- Two upright posts of 63.5 mm square tube with 4.76 mm walls stand 664 mm apart, centre to centre, on a mower's hull. This part joins their upper ends; its top is 1,128 mm above the floor.
- The closed engine hood comes to rest against its rear face.
- Two work lamps may be fitted on top, 140 mm to either side of the middle. Each has two M8 screws, 26 mm apart fore and aft, put in from above.
- A person may lean on the middle with 600 N.
- Rain must not run into the posts.
- 50 a year.

I use the same square tube as the posts, in S235, so the three pieces meet at 45 degree mitres. A butt joint would leave two open ends to cap; the mitres, welded all round, leave none.

The piece is sawn to 664 mm on its centre line. Leaning on it with 600 N gives 600 × 664/4 = 100 Nm, about 5 MPa in this section, so the posts' wall thickness is more than enough. The flat rear face is a ready stop for the hood, once the mitres' weld beads are ground flush on it: the hood's front rib lies across them.

Once the mitres are welded, no nut can be reached inside. The four lamp holes are therefore 11 mm, the size for M8 blind rivet nuts, and are drilled through the upper wall only. Until lamps are fitted, they must be plugged against rain.

CAD program (build123d, mm):

```python
"""Portal top. It lies along z, from the middle of its right mitre (z = 0) to that of its left one; x points up and y forward."""

import math
from build123d import *

def corners_of(width, height, centre=(0, 0)):
    return [(centre[0] + i * width / 2, centre[1] + j * height / 2) for i, j in ((-1, -1), (1, -1), (1, 1), (-1, 1))]


T5 = 4.76
CLEAR = {3: 3.4, 4: 4.5, 5: 5.5, 6: 6.6, 8: 9, 10: 11, 12: 13.5, 16: 17.5, 20: 21}  # clearance holes
X, Y, Z = Vector(1, 0, 0), Vector(0, 1, 0), Vector(0, 0, 1)
CUT = Mode.SUBTRACT
ON_FLOOR = (Align.CENTER, Align.CENTER, Align.MIN)
POST_BACK = -143
POST_BOLTS = [(332, 562), (332, 622)]
POST_BOX, POST_Y, PORTAL_BACK, PORTAL_TOP, KNEE_ZS, POST_FOOT = (63.5, 63.5, T5), POST_BOLTS[0][0], -69, 1128, (836, 793), 540
POST_XS = (PORTAL_BACK + POST_BOX[0] / 2, POST_BACK + POST_BOX[0] / 2)
KNEE_TURN = math.degrees(math.atan2(POST_XS[0] - POST_XS[1], KNEE_ZS[0] - KNEE_ZS[1]))
PORTAL_Z = PORTAL_TOP - POST_BOX[0] / 2
PORTAL_TUBES = {  # length on the centre line, and the mitres of both ends toward x and y
    "lower": (KNEE_ZS[1] - POST_FOOT, (0, 0), (-KNEE_TURN / 2, 0)),
    "knee": (math.dist(*zip(POST_XS, KNEE_ZS)), (KNEE_TURN / 2, 0), (KNEE_TURN / 2, 0)),
    **{name: (PORTAL_Z - KNEE_ZS[0], (-KNEE_TURN / 2, 0), (0, 45 * s)) for name, s in (("right", -1), ("left", 1))},
    "top": (2 * POST_Y, (-45, 0), (45, 0)),
}
PORTAL_HOLES, PORTAL_HOLE = corners_of(26, 280, (0, POST_Y)), 11  # in its top, for work lamps


def at(point, z_dir=Z, x_dir=None):
    """The place whose origin is point, and whose z points along z_dir."""
    z_dir = Vector(z_dir).normalized()
    return Plane(Vector(point), x_dir if x_dir is not None else Y if abs(z_dir.X) > 0.99 else X - z_dir * z_dir.X, z_dir).location


def rod(diameter, start, way, length, mode=Mode.ADD):
    """A round boss, or with CUT a hole."""
    with Locations(at(start, way)):
        Cylinder(diameter / 2, length, align=ON_FLOOR, mode=mode)


def box_section(width, height, wall):
    with BuildSketch() as section:
        RectangleRounded(width, height, 2 * wall)
        RectangleRounded(width - 2 * wall, height - 2 * wall, wall, mode=CUT)
    return section.sketch


name = "top"

length, start, end = PORTAL_TUBES[name]
with BuildPart() as tube:
    extrude(Pos(0, 0, -POST_BOX[0]) * box_section(*POST_BOX), length + 2 * POST_BOX[0])
    for z, way, slopes in ((0, 1, start), (length, -1, end)):
        split(bisect_by=Plane((0, 0, z), z_dir=Vector(*(-math.tan(math.radians(a)) for a in slopes), 1) * way))
    for _, z in POST_BOLTS * (name == "lower"):
        rod(CLEAR[10], (-POST_BOX[0] / 2, 0, z - POST_FOOT), X, POST_BOX[2], CUT)
    for y, z in PORTAL_HOLES * (name == "top"):
        rod(PORTAL_HOLE, (POST_BOX[0] / 2, y, z), -X, POST_BOX[2], CUT)

result = tube.part
```
